We need the upper cover of a spraying drone's body, 500 a year. It keeps rain, pesticide mist and dust off the electronics; a satellite receiver looks through it.

Datum: body centre, in the plane of the four arm axes, nose toward -y.

- The lower cover's wall ends at z = 6 mm, 2.6 mm inside this outline (mirrored about x = 0, corners rounded 12 mm): (48, -178), (86, -143), (105, -159), (159, -105), (144, -88), (144, 88), (159, 105), (105, 159), (86, 143), (55, 168). It carries 1.5 mm foam tape.
- Rubber arm seals pass out along the four diagonals at z = 0. They are moulded 41.8 mm across with a 33.6 mm bore; stretched over the 35 mm arms, they measure about 43 mm across.
- Four posts, tapped M3, end at z = 35 mm, 152 mm out on the diagonals. Their screws have rubber sealing washers, 7 mm across, under the heads.
- The receiver, 46 mm across, reaches z = 36 mm at (0, -112).

Expect strong sun and 0 to 40 °C.

The cover must shed water, pass radio signals and stand years of sun. That points to a plastic skin, and ASA keeps its strength outdoors. Five hundred a year is few for an injection mould of this size, so it is vacuum-formed over a plug from 2 mm sheet and trimmed. The wall is taken as 1.5 mm after stretching.

Forming wants draft and no undercuts. The skirt leans 3° and laps over the lower cover, where it squeezes the foam tape. Above it the skin is one crowned surface, with a spine from nose to tail and a shoulder along each arm. The crest is about 86 mm up, well clear of the receiver.

The posts end 2 to 3 mm below that skin. A dimple with a 10 mm flat floor and sloping flanks therefore brings it down to each post, with a 3.4 mm hole for the screw. Rain can stand in the dimple, so the screw's sealing washer must close the hole.

Four half-round notches of 41 mm diameter squeeze the upper half of each stretched arm seal by about 1 mm, a quarter of its 4 mm wall.

CAD program (CadQuery, mm):

```python
"""Canopy."""

import math
import cadquery as cq

ARM_Z = 405
ARM_ANGLES = (45, 135, 225, 315)
FOLD_R = 312
CLAMP_RS = (102, 166)
CLAMP_H = 42
SHELL_OUTLINE = ((48, -178), (86, -143), (105, -159), (159, -105), (144, -88), (144, 88), (159, 105), (105, 159), (86, 143), (55, 168))
SHELL_WALL = 1.5
SHELL_DRAFT = 3
SHELL_CORNER = 12
LAP = 6
CROWN_Y, CROWN_R = -8, 80  # the hood's rings grow round toward the crown, drawn by a circle of this radius
BACK = dict(top=69, along=290, across=228, centre=CROWN_Y)  # height, and the radii in which it falls away
SPINE = dict(top=86, along=228, across=190, centre=CROWN_Y, half=38, flank=32)
SHOULDER = dict(top=54, along=800, across=260, centre=-2, half=32, flank=24)
HOOD_BLEND, HOOD_CREASE, HOOD_ROLL = 4, 4, 9  # widths of the valleys, of the crests' edges, and of the roll into the rim
HOOD_RINGS, HOOD_POINTS = 36, 132
DIMPLE_R, DIMPLE_D, DIMPLE_FLANK = 152, 10, 40  # a screw lies sunk in each shoulder
SEAL_D = 41
PLATE_T = 2
CANOPY_POST_L = 12
CLEAR = {3: 3.4, 4: 4.5, 5: 5.5}
ROOF_Z = ARM_Z + CLAMP_H / 2 + PLATE_T


def circle_of(d, count, start=45):
    return [(d / 2 * math.cos(a), d / 2 * math.sin(a)) for a in (math.radians(start + 360 * k / count) for k in range(count))]


def turned(v, angle):
    """The vector, turned about the z axis."""
    c, s = math.cos(math.radians(angle)), math.sin(math.radians(angle))
    return cq.Vector(v.x * c - v.y * s, v.x * s + v.y * c, v.z)


CANOPY_POSTS, CANOPY_SEAT = circle_of(2 * DIMPLE_R, 4), ROOF_Z - ARM_Z + CANOPY_POST_L + SHELL_WALL


def shell_side(inset):
    """The right half of the shell's outline, from one end of the y axis to the other."""
    # the straight side starts left of the y axis and comes to lie on it with the inset
    points = [(-inset, SHELL_OUTLINE[0][1]), *SHELL_OUTLINE, (-inset, SHELL_OUTLINE[-1][1])]
    half = cq.Wire.makePolygon([cq.Vector(x, y, 0) for x, y in points], close=True)
    half = half.fillet2D(SHELL_CORNER, [v for v in half.Vertices() if v.X > 1])
    half = half.offset2D(-inset)[0]
    return cq.Wire.assembleEdges([edge for edge in half.Edges() if edge.Center().x > 1])


def blended(width, *heights):
    """The highest of them, with a fillet where one takes over from another."""
    return width * math.log(sum(math.exp(z / width) for z in heights))


def swell(x, y, top, along, across, centre, half=0, flank=0):
    """Height of a crowned ridge along y, whose flanks fall away beyond half its width."""
    return top - (y - centre) ** 2 / (2 * along) - x ** 2 / (2 * across) - blended(HOOD_CREASE, 0, x - half, -x - half) * math.tan(math.radians(flank))


def hood_point(rim, bearing, share):
    """The point of the hood that lies this share of the way along a rib, which starts at the rim and reaches the crown from that bearing."""
    crown, t = cq.Vector(0, CROWN_Y, 0), math.sin(share * math.pi / 2) ** 2
    spot = crown + (rim - crown) * (1 - t) ** 2 + turned(cq.Vector(0, -CROWN_R, 0), bearing) * (2 * t * (1 - t))
    x, y = spot.x, spot.y
    arms = [turned(spot, side * ARM_ANGLES[0]) for side in (-1, 1)]
    roof = blended(HOOD_BLEND, swell(x, y, **BACK), swell(x, y, **SPINE), *(swell(arm.x, arm.y, **SHOULDER) for arm in arms))
    return cq.Vector(x, y, LAP + (roof - LAP) * math.sqrt(1 - math.exp(-(spot - rim).Length / HOOD_ROLL)))


def outward(ring, k, up):
    return (ring[(k + 1) % HOOD_POINTS] - ring[k - 1]).cross(up).normalized()


def hood_rings(skin, past):
    """Closed rows of points from the skirt's edge to the crown, skin under the outside."""
    lean = math.tan(math.radians(SHELL_DRAFT))
    half = shell_side(LAP * lean).positions([2 * k / HOOD_POINTS for k in range(HOOD_POINTS // 2 + 1)])
    if half[0].y > 0:
        half = half[::-1]
    rim = [*half, *(cq.Vector(-p.x, p.y, 0) for p in half[-2:0:-1])]
    rings = []
    for share in ((k + 0.5) / (HOOD_RINGS + 1.5) for k in range(HOOD_RINGS)):
        ring, above = [[hood_point(p, 360 * k / HOOD_POINTS, s) for k, p in enumerate(rim)] for s in (share, share + 0.001)]
        rings.append([p - outward(ring, k, above[k] - p) * skin for k, p in enumerate(ring)])
    up = cq.Vector(0, 0, 1)
    skirt = [[cq.Vector(p.x, p.y, z) + outward(rings[0], k, up) * ((LAP - z) * lean) for k, p in enumerate(rings[0])] for z in range(-past, LAP, 2)]
    return [*skirt, *rings[:-1], [cq.Vector(p.x, p.y, rings[-1][0].z) for p in rings[-1]]]


def canopy_form(skin=0, past=0):
    """The hood as a solid, skin under its outside; the skirt runs on past the rim."""
    slope = math.radians(DIMPLE_FLANK)
    floor = DIMPLE_D / 2 + skin * math.tan(slope / 2)
    sections = [
        cq.Wire.assembleEdges([cq.Edge.makeSpline(ring, periodic=True, parameters=list(range(HOOD_POINTS + 1)))])
        for ring in hood_rings(skin, past)
    ]
    dimples = cq.Workplane().newObject([
        cq.Solid.makeCone(floor, floor + DIMPLE_D, DIMPLE_D * math.tan(slope), pnt=cq.Vector(x, y, CANOPY_SEAT - skin))
        for x, y in CANOPY_POSTS
    ])
    return cq.Workplane(obj=cq.Solid.makeLoft(sections)).cut(dimples)


canopy = canopy_form().cut(canopy_form(SHELL_WALL, 1))

arm_opening = cq.Workplane("YZ", origin=(CLAMP_RS[1], 0, 0)).circle(SEAL_D / 2).extrude(FOLD_R - CLAMP_RS[1])
for angle in ARM_ANGLES:
    canopy = canopy.cut(arm_opening.rotate((0, 0, 0), (0, 0, 1), angle))

screw_holes = cq.Workplane("XY", origin=(0, 0, -50)).pushPoints(CANOPY_POSTS).circle(CLEAR[3] / 2).extrude(100)

result = canopy.cut(screw_holes)
```
